A steel column is levelled on four M20 screws before its foot is grouted. Each screw needs something to press on, so that it does not dig into the concrete.

Requirements:
- Take 3.1 kN from the flat end of one M20 screw, in the case where only two of the four screws bear.
- Fit under the foot, which ends up 15 mm above the slab, and leave some height for adjustment.
- Let grout flow round it. The nearest anchor's axis is 80 mm from the screw's axis, in a 24 mm hole.
- Stay in the grout for good.
- 480 are needed a year.

The pad only has to spread a point load. A bare M20 end presses on the concrete with 3,100 / 314 = 10 MPa. A 70 mm square brings that down to 0.6 MPa.

Thickness is a balance between bending and adjustment. At 8 mm, the 25 mm overhang beyond the screw is stressed to about 19 MPa, and 7 mm remains under the foot for levelling and grout. The pad's edge stays 33 mm from the anchor hole, so grout can pass.

A plain S235 square needs no hole or recess, because the screw simply stands on it. It is laser-cut with 8 mm corner radii, tumbled to take off the burrs and blackened. Paint would add nothing once the pad is buried in grout.

The model, in CadQuery:

```python
"""Levelling pad."""

import cadquery as cq

LEVEL_PAD = (70, 70, 8)

length, width, thickness = LEVEL_PAD
corner = thickness

result = (
    cq.Workplane("XY")
    .box(length, width, thickness, centered=(True, True, False))
    .edges("|Z")
    .fillet(corner)
)
```
